Floor between a delivery robot's works and its goods compartment; 2,000 a year. Datum: robot's axis, door toward −y, angles from +x.
- M5 posts below: (±100, −130), (±100, 10). Above, 20 mm square: (±85, 150), (−161, 40), (−158, −75), each loaded with ±100 N.
- Compartment, M4: (±50, 50), (±25, −70), (−98, 85), (0, 112); a moulding stub at the centre.
- Door track, M3, radius 123: −109.5°, −74.5°, −10.5°, 24.5°. Buffers, M3, radius 140: −120.7°, 35.7°.
- Switches, M3: (91.3, 81.4), (81.8, 74.1), (−73.1, −98.1), (−66.7, −87.9).
- Motor plate, M4 from below: (96.4, −40.4), (69.7, −77.9); its 31.5 mm pinion passes at (91.2, −65).
- M12 lock: (40.5, −161).
- Grommets, 26 mm: (−162, −5), (±30, 156); 14 mm: (48, 112), (−128, −50).
- Covers: radius 200.

Everything bolts to one level, so a flat disc is enough: laser-cut steel without a bend. Its radius of 189 mm just covers the outermost post's corner, at 188 mm, and clears the covers by 11 mm.

The upper posts don't stand over the lower ones. The worst offset is 141 mm. If a strip 100 mm wide carries 100 N there, 3 mm of sheet sees 100 × 141/150 = 94 MPa. At 2 mm it would be 211 MPa, too much for DC01.

The thickness also gives M3 threads six turns, so track, buffers and switches screw straight into tapped holes. The M4 places get 5.4 mm holes for pressed-in nuts.

A 35 mm hole lets the pinion pass with its motor, so the drive can be taken out from below. Pairs of slots for cable ties hold the leads that run along the disc.

The model, in build123d:

```python
"""Shelf."""

import math
from build123d import *

SHEET = 2
BUSH_HOLE = 12.4
SHELF_TIES = ((-45, -58, 15), (-50, 105, 0), (-15, -108, -25), (40, -30, 15))
GROMMET_HOLE = 26
SWITCH_HOLE = 14
POST_X, POST_YS = 100, (-130, 10)
UPPER_POSTS = ((85, 150), (-85, 150), (-161, 40), (-158, -75))  # none where the door sweeps
SHELF_Z, SHELF_T, SHELF_R = 540, 3, 189
SHELF_TOP = SHELF_Z + SHELF_T
SHELF_WAYS, SWITCH_WAYS = ((-162, -5), (-30, 156), (30, 156)), ((48, 112), (-128, -50))
LINER_FEET = ((50, 50), (-50, 50), (25, -70), (-25, -70), (-98, 85), (0, 112))
DOOR_SWING = 95
RAIL_R = 140
RAIL_LUG_R = 123
RAIL_LUGS = (-67, -32, 32, 67)
ROLLER_D = 16
ROLLER_ANGLE = 25
BUFFER_D = 12
BUFFER_ANGLE = DOOR_SWING / 2 + ROLLER_ANGLE + 2 * math.degrees(math.asin((ROLLER_D + BUFFER_D) / 4 / RAIL_R))
TONGUE_W = 72
MODULE = 1.5
PINION_TEETH = 17
RACK_TEETH = 132
MESH_PLAY = 0.25
PINION_R = MODULE * (PINION_TEETH + RACK_TEETH) / 2 + MESH_PLAY
PINION_ANGLE = 20 * 360 / RACK_TEETH
PINION_WAY = 35
PLATE_HOLES = ((-10, 23), (-10, -23))
BOLT_D = 8
LOCK_AT = ((TONGUE_W + BOLT_D) / 2 + 0.5, -161)
SWITCH_R = 116
SWITCH_ANGLE = 80
SWITCH_HOLES = ((6, 9), (-6, 9))
CLEAR = {3: 3.4, 4: 4.5, 5: 5.5, 6: 6.6}
CLINCH = {3: 4.2, 4: 5.4}       # holes for self-clinching nuts
SIDES = (1, -1)
BOTTOM = (Align.CENTER, Align.CENTER, Align.MIN)
CUT = Mode.SUBTRACT


def sin(a):
    return math.sin(math.radians(a))


def cos(a):
    return math.cos(math.radians(a))


def both(*points):
    """The points and their mirror images in x."""
    return [(s * p[0], *p[1:]) for p in points for s in SIDES]


def polar(r, a):
    return r * cos(a), r * sin(a)


def swung(r, a):
    """The point a degrees round from the door's middle, the way the door opens."""
    return polar(r, a - 90)


def carried(places, points):
    """Where points of a piece lie in plan, at each of its places."""
    return [tuple((at * Pos(x, y)).position)[:2] for at in places for x, y in points]


LOWER_POSTS = both(*[(POST_X, y) for y in POST_YS])
RAIL_SCREWS = [swung(RAIL_LUG_R, DOOR_SWING / 2 + a) for a in RAIL_LUGS]
BUFFERS = [swung(RAIL_R, DOOR_SWING / 2 + s * BUFFER_ANGLE) for s in SIDES]
MID_SWING = Rot(0, 0, DOOR_SWING / 2 - 90)
SWITCHES = [MID_SWING * Rot(0, 0, s * SWITCH_ANGLE) * Pos(SWITCH_R, 0, SHELF_TOP) * Rot(0, 0, 90 - 90 * s) for s in SIDES]
SWITCH_SCREWS = carried(SWITCHES, SWITCH_HOLES)
PINION_AT = swung(PINION_R, PINION_ANGLE)
DOOR_DRIVE = Pos(*PINION_AT, SHELF_Z - SHEET) * Rot(0, 0, PINION_ANGLE - 90)
PLATE_SCREWS = carried([DOOR_DRIVE], PLATE_HOLES)


def level(z):
    return Plane.XY.offset(z)


def rounds(plane, points, d, length, taper=0, mode=Mode.ADD):
    """Round bosses on the plane; a positive taper narrows them away from it."""
    with BuildPart() as tool:
        with BuildSketch(plane):
            with Locations(*points):
                Circle(d / 2)
        extrude(amount=length, taper=taper)
    add(tool.part, mode=mode)


def holes(plane, points, d, depth, taper=0):
    rounds(plane, points, d, depth, taper, CUT)


def tie_slots(places, t):
    """A pair of slots for each cable tie."""
    with BuildPart() as tool:
        with BuildSketch():
            with Locations(*[Pos(x, y) * Rot(0, 0, angle) for x, y, angle in places]), GridLocations(0, 8, 1, 2):
                SlotOverall(7, 3)
        extrude(amount=t)
    add(tool.part, mode=CUT)


with BuildPart() as part:
    Cylinder(SHELF_R, SHELF_T, align=BOTTOM)
    for points, d in ((LOWER_POSTS + list(UPPER_POSTS), CLEAR[5]), ([*LINER_FEET, *PLATE_SCREWS], CLINCH[4]), (RAIL_SCREWS + BUFFERS + SWITCH_SCREWS, 3),
                      ([PINION_AT], PINION_WAY), ([(0, 0)], 8), ([LOCK_AT], BUSH_HOLE), (SHELF_WAYS, GROMMET_HOLE),
                      (SWITCH_WAYS, SWITCH_HOLE)):
        holes(level(0), points, d, SHELF_T)
    tie_slots(SHELF_TIES, SHELF_T)

result = part.part
```
